This part carries the spool of a fly reel and keeps it in place along the axis. Measure everything from the inner face of the frame's closed end, towards the spool.

The frame is 2 mm thick there, with a 6.00 mm hole. Outside it sits a boss, 4.6 mm high, with an M4 × 0.7 thread right through. The spool's bronze bush has a 5.98 mm bore and runs from 2.55 to 23.6 mm; its inner end needs a stop. Round that stop the spool leaves a 10.5 mm recess. A latch lever in the spool, 1.2 mm thick, lies from 23.65 to 24.85 mm with its edge 2.1 mm from the axis. It must be pushed aside as the spool goes on, then hold it. A cap closes the space at 29.1 mm.

Line pulls sideways with 40 N as far out as 22.5 mm, and the handle with 52 N as far out as 38.75 mm. The reel is used wet. Yearly need: 1,200.

The load sets the diameter. At the stop's face, 2.5 mm from the frame, the moment is 40 × 20 + 52 × 36.25 = 2,700 N·mm. On a 5.93 mm journal that gives 131 MPa, which 304 stainless carries. It also resists the water and is ductile enough to peen. The journal leaves 0.05 mm of play in the bush.

A 6.02 mm spigot presses into the frame. The boss draws a 9.6 mm collar hard against the inner face, so the joint does not rely on the press fit alone. The M4 tail has a relief behind its thread, and its end is peened over the boss as a lock.

At the free end, a groove 1.6 mm wide and 3.7 mm in diameter takes the latch with 0.87 mm of overlap, and leaves the lever 0.25 mm clear of its floor. The nose tapers to 3.4 mm over 3 mm, so it starts inside the lever's edge and wedges it aside. It ends 0.4 mm short of the cap. All of it is turned from bar.

The model, in CadQuery:

```python
"""Spindle. Pressed into the frame, drawn tight by the boss, and peened over it as a lock.

The frame's inner face lies on z = 25, and the spool is toward lower z.
"""

import math

import cadquery as cq

CAGE_H = 27
PAD_T = 2
PAD_Z = CAGE_H - PAD_T
BOSS_H = 4.6
DOME_D = 4.6
DOME_H = 1.1
BEARING_D = 6
SNUG = 0.02
LEAD_IN = 0.3
COLLAR_D, COLLAR_T, SPIGOT_H = 9.6, 2.5, 1.8
TAIL_D = 4
TAIL_RELIEF_D = 3.1
TAIL_RELIEF_W = 0.9
NECK_D, NECK_W, NOSE_LAND, NOSE_L, NOSE_D = 3.7, 1.6, 0.8, 3, 3.4  # latch groove and nose
JOURNAL_PLAY = 0.07  # the bush closes 0.02 as it is pressed in
COLLAR_Z = PAD_Z - COLLAR_T
FRONT_Z = 1.4
POCKET_DEPTH = 1.3
NECK_Z = FRONT_Z - POCKET_DEPTH

top, spigot, journal = CAGE_H + BOSS_H, PAD_Z + SPIGOT_H, BEARING_D - JOURNAL_PLAY
spigot_r = (BEARING_D + SNUG) / 2
dome_r = ((DOME_D / 2) ** 2 + DOME_H**2) / (2 * DOME_H)
dome_mid = (DOME_D / 4, top + DOME_H - dome_r + math.sqrt(dome_r**2 - (DOME_D / 4) ** 2))

# half section, from the nose up to the dome
profile = [
    (0, NECK_Z - NOSE_LAND - NOSE_L),
    (NOSE_D / 2, NECK_Z - NOSE_LAND - NOSE_L),
    (journal / 2, NECK_Z - NOSE_LAND),
    (journal / 2, NECK_Z),
    (NECK_D / 2, NECK_Z),
    (NECK_D / 2, NECK_Z + NECK_W),
    (journal / 2, NECK_Z + NECK_W),
    (journal / 2, COLLAR_Z),
    (COLLAR_D / 2, COLLAR_Z),
    (COLLAR_D / 2, PAD_Z),
    (spigot_r, PAD_Z),
    (spigot_r, spigot - LEAD_IN),
    (spigot_r - LEAD_IN, spigot),
    (TAIL_RELIEF_D / 2, spigot),
    (TAIL_RELIEF_D / 2, spigot + TAIL_RELIEF_W),
    (TAIL_D / 2, spigot + TAIL_RELIEF_W),
    (TAIL_D / 2, top),
    (DOME_D / 2, top),
]

result = (
    cq.Workplane("XZ")
    .polyline(profile)
    .threePointArc(dome_mid, (0, top + DOME_H))
    .close()
    .revolve(360, (0, 0, 0), (0, 1, 0))
)
```
